This piece carries a piezo leg motor that walks on a 27 mm ring. It must let the legs follow the ring in and out, yet hold them firmly along the track. Coordinates: x outward from the ring's axis, y along the track, z from the mounting face.

The ceramic leg block is 9.5 wide and 3 high, centred on z 9.7, with its back at x 18; its leads leave downward. A 4.5 mm spring pushes inward with 59 N at x 20, on the same centre. The legs pull up to 9 N along y. Two M1.6 screws rise from ledges at z 5.7, at x 15, y ±12, and reach z 7.7. The feet have room from x 12.9 to 17.5, and must slide 0.7 in it. Behind the spring face a wall stands at x 21.3; the cover is at z 13.5.

A 9 mm wide copper strap bonds underneath. Vacuum, 80 C bake, 300 a year.

Stiff one way and soft the other calls for blades lying along the track. Two of them, 0.3 thick and 2 high, join a central stem to the feet. With about 7.6 of working length each, 12EI/L³ gives nearly 50 N/mm together toward the ring. Along the track they work in tension and compression: 9 N stretches them by 0.3 µm. Pulling 3 above their middle, it also rocks the seat slightly.

The seat is 2 thick, 10 wide and 6.5 high, and stands between legs and spring. These push on one line, so the spring doesn't tip it. The 3 mm stem passes under the legs, with the leads on each side.

I choose 420 steel because aluminium grows more than twice as much in the bake and would strain the bonded ceramic. It is milled; a 2 mm cutter can follow the blade roots' 1.1 radius. The feet are 3.6 across, tapped right through, and keep clear of their pocket over the whole slide.

CAD program (CadQuery, mm):

```python
"""Motor holder. A steel seat, which grows nearly as the legs do, on two blades that are stiff along the track and give toward it"""

import cadquery as cq

M16 = 1.6
RING_OD = 27
LEG_L = 3
LEG_TIP = RING_OD / 2 + 0.5
BRIDGE_T = 1
SEAT_X = LEG_TIP + LEG_L + BRIDGE_T
SEAT_T, SEAT_W, SEAT_H = 2, 10, 6.5  # with one pair of legs lifted, their pads sink 0.5 um of a 2 um lift
HOLDER_Z = 5.7
BLADE_T, BLADE_H = 0.3, 2
BLADE_ROOT_R, STEM_W = 1.1, 3
FOOT_R, FOOT_X, FOOT_Y = 1.8, 15, 12
BLADE_X = FOOT_X - BLADE_T / 2

FOOT_HOLES = [(FOOT_X, s * FOOT_Y) for s in (-1, 1)]
FROM_X = (False, True, False)


def level(z, x=0):
    """The workplane at height z, with its origin at x."""
    return cq.Workplane("XY", origin=(x, 0, z))


def corners_at(body, z, *places):
    """The body's upright edges nearest to these (x, y) places at height z."""
    upright = body.edges("|Z")
    return [upright.edges(cq.selectors.NearestToPointSelector((x, y, z))).val() for x, y in places]


def holder_outline():
    """The seat, a stem that reaches forward under the legs, a blade to each side of it, and a foot on each blade."""
    seat = level(HOLDER_Z, SEAT_X).box(SEAT_T, SEAT_W, BLADE_H, centered=FROM_X)
    stem = level(HOLDER_Z, BLADE_X).box(SEAT_X - BLADE_X, STEM_W, BLADE_H, centered=FROM_X)
    blades = level(HOLDER_Z, BLADE_X).box(BLADE_T, 2 * FOOT_Y, BLADE_H, centered=FROM_X)
    feet = level(HOLDER_Z).pushPoints(FOOT_HOLES).circle(FOOT_R).extrude(BLADE_H)
    outline = seat.union(stem).union(blades).union(feet)
    roots = [(SEAT_X, STEM_W / 2), (BLADE_X + BLADE_T, STEM_W / 2), (BLADE_X, FOOT_Y - FOOT_R), (BLADE_X + BLADE_T, FOOT_Y - FOOT_R)]
    corners = corners_at(outline, HOLDER_Z + BLADE_H / 2, *[(x, s * y) for x, y in roots for s in (-1, 1)])
    return outline.newObject(corners).fillet(BLADE_ROOT_R)


holder = holder_outline().union(level(HOLDER_Z, SEAT_X).box(SEAT_T, SEAT_W, SEAT_H, centered=FROM_X))
holder = holder.cut(level(HOLDER_Z).pushPoints(FOOT_HOLES).circle(M16 / 2).extrude(BLADE_H))

result = holder
```
